We need the folding blade of a two-bladed drone propeller that turns clockwise seen from above.

- Its pivot is parallel to the rotor's axis and 41 mm from it: a 10 mm steel bush, between two 20 mm washers that stand 6 mm apart under spring load.
- In a full-tank hover the rotor must lift 67 N at 2,900 rpm with no more than 2.3 N m.
- The peak is 128 N per rotor at about 4,000 rpm.
- For transport the blade swings back and lies along its arm. It must not reach past the arm's hinge, 391 mm from the rotor's axis.
- It meets pesticide mist, sun and dust.
- The two blades of a rotor must match closely in mass.
- Yearly need: 800 of this hand.

Hover power sets the length. The motor gives 2.3 N m x 304 rad/s = 698 W. A 762 mm disc needs 524 W of ideal air power for 67 N, which leaves a realistic 75% efficiency. A 600 mm disc would need 95%. The tip is therefore 340 mm from the pivot, which also stows short of the hinge.

At 800 a year a mould pays, and it repeats mass well. The material is PA6-GF30. The blade is 53 mm wide in plan at its broadest, and its pitch falls from 21 to 10 degrees at the tip. Both edges end in 0.9 mm lands, which a mould can fill.

A blade of about 54 g pulls with 1.7 kN at 4,000 rpm. The eye takes this by width, since a thicker one would mould with voids: 26 mm across and 6 mm thick, with a 10.2 mm hole, it has 95 mm² and bears 18 MPa. Bending adds to this in the neck, so the first blades are spin-tested.

The part in build123d (millimetres):

```python
"""Clockwise blade."""

import functools
import math
from build123d import *

BLADE_BOLT_R = 41
BLADE_ROOT_D = 26
BLADE_ROOT_T = 6
BUSH_D = 10
BLADE_ROWS = [(47, 11, -11, 5.4, 0), (60, 12, -12, 5.4, 4), (75, 14, -16, 5.2, 13), (92, 18, -23, 5, 19), (110, 21, -29, 4.8, 21),
              (132, 22, -31, 4.6, 20), (165, 22, -29, 4.4, 17.5), (205, 21, -26, 4, 15), (250, 19, -22, 3.6, 13), (300, 16, -17, 3.1, 11.5),
              (340, 12, -13, 2.6, 10.5), (364, 10, -10, 2.3, 10), (376, 8, -8, 2.1, 10), (381, 5, -4, 2, 10)]
BLADE_LAND, AEROFOIL = 0.9, [(0, 0), (0.06, 0.55), (0.16, 0.87), (0.32, 1), (0.55, 0.84), (0.78, 0.47), (1, 0)]  # along the chord, share of the thickness
BOTH = (-1, 1)


def blade_chord(row):
    """The leading and the trailing edge of a row, from the blade's bolt."""
    radius, lead, trail, _, angle = row
    return [Vector(radius - BLADE_BOLT_R, y, y * math.tan(math.radians(angle))) for y in (lead, trail)]


def blade_section(row):
    """A flat-bottomed aerofoil between two narrow lands; toward the root it grows even and full."""
    lead, trail = blade_chord(row)
    outboard = min(1, (row[0] - BLADE_ROWS[0][0]) / 70)
    above, slimness = 0.5 + 0.4 * outboard, 0.4 + 0.6 * outboard
    back, face = ([lead + (trail - lead) * along + Vector(0, 0, way * (BLADE_LAND / 2 + share * full ** slimness * (row[3] - BLADE_LAND))) for along, full in AEROFOIL]
                  for way, share in ((1, above), (-1, 1 - above)))
    steps = [math.sqrt(along + 0.1) for along, _ in AEROFOIL]
    return Wire([Edge.make_spline(back, parameters=steps), Edge.make_line(back[-1], face[-1]), Edge.make_spline(face[::-1], parameters=[-s for s in steps[::-1]]), Edge.make_line(face[0], back[0])])


@functools.cache
def make_anticlockwise_blade():
    with BuildPart() as blade:
        loft([Face(blade_section(row)) for row in BLADE_ROWS])
        for way in BOTH:
            with BuildSketch():
                Circle(BLADE_ROOT_D / 2)
            extrude(amount=way * BLADE_ROOT_T / 2, taper=2)
        Hole((BUSH_D + 0.2) / 2)
    return blade.part


with BuildPart() as blade:
    mirror(make_anticlockwise_blade(), Plane.XZ)

result = blade.part
```
